- Closes the rear end of a hollow aluminium beam that houses a motor drive, and keeps oil and scale out.
- Datum: middle of the beam's underside. The beam is 154 mm wide with 4 mm bottom chamfers; its end has M10 threads at x = ±66, z = 11 and z = 153.
- With the power off, a fitter puts a 6 mm hexagon key into the motor shaft, whose axis is at x = 0, z = 88.
- Guide rollers pass both upper corners. Their ends run on 45° lines through x = ±77, z = 165.
- A guide unit slides on from behind at assembly, with parts down to z = 189.
- No working load. 40 a year.

What passes the plate settles its outline. It follows the beam's 154 mm width and bottom chamfers, then turns in at 45° from z = 160, which leaves about 3.4 mm to the roller ends. It stops at z = 185, so the guide unit slides over it with 4 mm to spare.

It is milled from 6061, 20 mm thick. Four M10 screws sit in counterbores 10.5 mm deep, so no head stands out, and 9.5 mm of metal stays under each.

On the motor's axis is a 16 mm threaded hole. A long hexagon key passes through it with room to be guided by hand, and a standard M16 x 1.5 plug closes it the rest of the time.

CAD program (OpenSCAD, mm):

```openscad
// Rear plate. The origin lies in its outer face; its X runs against the beam's.

$fn = 96;

CLEAR_10 = 11;
BEAM_HALF = 77;
WALL_TOP = 160;
EDGE_CHAMFER = 4;
END_T = 20;
CHANNEL_Z = 185;
CORNER_X = 66;
CORNER_LOW = 11;
CORNER_HIGH = 153;
CORNER_CBORE = [19, 10.5]; // diameter, depth
CORNERS = [for (z = [CORNER_LOW, CORNER_HIGH], side = [-1, 1]) [side * CORNER_X, z]];
RELEASE_D = 16; // a long hexagon key reaches the lock motor through this plugged hole in the rear plate
AXIS_Z = 88;
eps = 0.01;

function both_sides(half) =
    concat(half, [for (i = [len(half) - 1 : -1 : 0]) [-half[i][0], half[i][1]]]);

module rear_outline() {
    polygon(both_sides([
        [BEAM_HALF - EDGE_CHAMFER, 0],
        [BEAM_HALF, EDGE_CHAMFER],
        [BEAM_HALF, WALL_TOP],
        [BEAM_HALF + WALL_TOP - CHANNEL_Z, CHANNEL_Z]
    ]));
}

// Cutters go down from the outer face at z = 0.
module blind(d, depth) {
    translate([0, 0, -depth])
        cylinder(d = d, h = depth + eps);
}

module through(d) {
    blind(d, END_T + eps);
}

module counterbored(d, seat) {
    through(d);
    blind(seat[0], seat[1]);
}

rotate([90, 0, 0])
    difference() {
        translate([0, 0, -END_T])
            linear_extrude(height = END_T)
                rear_outline();

        for (p = CORNERS)
            translate(p)
                counterbored(CLEAR_10, CORNER_CBORE);

        translate([0, AXIS_Z])
            through(RELEASE_D);
    }
```
